- Holds an optical read head beside the scale on a vertical ram.
- Datum: the line where the plane of the head's back meets the underside of the deck above. The ram is on one side of that plane, this part on the other.
- Head: 27 mm wide, 16 mm deep from its back to the front that reads, and 45 g. Two M3 threads in its back lie 35 and 65 mm below the deck, on the centre line.
- Deck: two M4 threads, 7 mm to each side of the centre line and 25 mm behind the datum.
- The gap between head and scale must be adjustable by at least 1 mm each way.
- Stiffness: a 2 N tug on the head's cable, which leaves 8 mm in front of the head's back, may shift it by no more than 5 µm along the ram.
- Room: 50 mm behind the datum and 30 mm to each side.
- Number needed: 20 a year.

Stiffness along the ram decides this bracket, because any movement there reads as a false height. It is a folded steel angle, laser-cut, tumbled and zinc plated: a foot under the deck and an upright of 74 mm behind the head, both as wide as the head.

The cable pulls 25 + 8 = 33 mm from the foot's screws. It bends the foot and, with 2 × 8 = 16 N mm, also the 35 mm of upright above the head's first screw. In 3.04 mm sheet, the foot's end moves by (2 × 25³ / 3 + 16 × 25² / 2) / (210,000 × 63) mm, about 1.2 µm. The head tilts by (2 × 25² / 2 + 16 × 25 + 16 × 35) / (210,000 × 63), about 0.00012, which adds 1.9 µm at its front, 16 mm from its back. Where it reads, the head thus moves by about 3 µm. Half that thickness would be eight times softer, some 25 µm, and would miss the limit.

The foot has two slots for M4 screws, with 3 mm of slide toward the ram, so the gap can be set by 1.5 mm each way. The head itself sits in plain 3.4 mm holes, and the foot ends 36 mm behind the datum.

The model, in build123d:

```python
"""Z reader angle."""

import math
from build123d import *

UP = (0, 0, 1)
DOWN = (0, 0, -1)
IN = (0, -1, 0)
HANGING = (Align.CENTER, Align.CENTER, Align.MAX)
SIDES = (-1, 1)


def frame(origin, z, x=None):
    """A place whose z points the given way."""
    return Location(Plane(origin=origin, z_dir=z, x_dir=x))


def spots(way, points):
    """Places of screws or holes: heads toward way, shanks away from it."""
    return [frame(p, way) for p in points]


def on(frames, places):
    return [f * p for f in frames for p in places]


def within(own, places):
    return [own.inverse() * p for p in places]


def sunk(places, depth):
    return [p * Pos(0, 0, -depth) for p in places]


CLEAR = {3: 3.4, 4: 4.5, 5: 5.5, 6: 6.6, 8: 9, 10: 11, 12: 13.5}
COUNTERBORE = {3: 6.5, 6: 11, 8: 15, 12: 20}
ANGLE_T = 3.04
PAD_GAP = 22
READER_GAP = 1
READER_W = 27
READER_H = 16
READER_TOP = READER_GAP + READER_H
READER_HOLES = spots(UP, [(s * 15, 0, READER_TOP) for s in SIDES])
BEAM_Z = 1820
BEAM_H = 220
BEAM_MID_Z = BEAM_Z + BEAM_H / 2
RAM_X = -498
RAM_Y = 720
RAM_W = 80
CARRIAGE = Pos(RAM_X, RAM_Y, BEAM_MID_Z)
TOP_Z = BEAM_H / 2 + PAD_GAP
Z_SCALE_X = 22
Z_READER = CARRIAGE * frame((Z_SCALE_X, -RAM_W / 2, 82), IN, UP)
Z_ANGLE = CARRIAGE * Pos(Z_SCALE_X, -RAM_W / 2 - READER_TOP, TOP_Z)
Z_ANGLE_FOOT, Z_ANGLE_H, Z_ANGLE_SLIDE = 36, 74, 3
Z_ANGLE_SCREWS = spots(DOWN, [(s * 7, -25, -ANGLE_T) for s in SIDES])


def drill(d, depth, places):
    with Locations(*places):
        Cylinder(d / 2, depth, align=HANGING, mode=Mode.SUBTRACT)


def slot(width, slide, places, depth):
    with BuildSketch(*[Plane(p) for p in places]) as sketch:
        SlotCenterToCenter(slide, width)
    extrude(sketch.sketch, -depth, mode=Mode.SUBTRACT)


def clear(m, grip, places, counterbore=0, series=CLEAR):
    """Clearance holes under screw heads, with a counterbore above the head's seat."""
    drill(series[m], grip + 0.4, sunk(places, -0.2))
    if counterbore:
        drill(COUNTERBORE[m], counterbore, sunk(places, -counterbore))


def path(points, radii):
    """The edges of a line through points whose inner corners are rounded."""
    points, edges = [Vector(*p) for p in points], []
    last = points[0]
    for before, corner, after, r in zip(points, points[1:], points[2:], radii):
        a, b = (before - corner).normalized(), (after - corner).normalized()
        half = math.radians(a.get_angle(b)) / 2
        start, stop = corner + a * (r / math.tan(half)), corner + b * (r / math.tan(half))
        if (start - last).length > 1e-6:
            edges.append(Edge.make_line(last, start))
        if r:
            edges.append(Edge.make_three_point_arc(start, corner + (a + b).normalized() * (r / math.sin(half) - r), stop))
        last = stop
    return edges + ([Edge.make_line(last, points[-1])] if (points[-1] - last).length > 1e-6 else [])


def bent(points, t, radii=None, plane=Plane.XY):
    """The section of a bent sheet that lies on the left of the line through points; radii are inside radii, one thickness if not given."""
    points = [Vector(*p) for p in points]
    lefts = [Vector(0, 0, 1).cross(b - a).normalized() for a, b in zip(points, points[1:])]
    mitres = [(a + b) / (1 + a.dot(b)) for a, b in zip(lefts, lefts[1:])]
    others = [p + n * t for p, n in zip(points, [lefts[0], *mitres, lefts[-1]])]
    turns = [a.cross(b).Z > 0 for a, b in zip(lefts, lefts[1:])]
    radii = [r or t for r in radii or [t] * len(turns)]
    near = path([tuple(p) for p in points], [r + t * left for r, left in zip(radii, turns)])
    far = path([tuple(p) for p in others], [r + t * (not left) for r, left in zip(radii, turns)])
    face = Face(Wire([*near, Edge.make_line(points[-1], others[-1]), *far, Edge.make_line(others[0], points[0])]))
    return plane * (face if face.normal_at().Z > 0 else -face)


with BuildPart() as part:
    extrude(bent([(0, -Z_ANGLE_H), (0, 0), (-Z_ANGLE_FOOT, 0)], ANGLE_T, plane=Plane.YZ), READER_W / 2, both=True)
    slot(CLEAR[4], Z_ANGLE_SLIDE, [Pos(p.position.X, p.position.Y) * Rot(0, 0, 90) for p in Z_ANGLE_SCREWS], ANGLE_T)  # to set the read head's gap
    clear(3, ANGLE_T, within(Z_ANGLE, sunk(on([Z_READER], READER_HOLES), -ANGLE_T)))

result = part.part
```
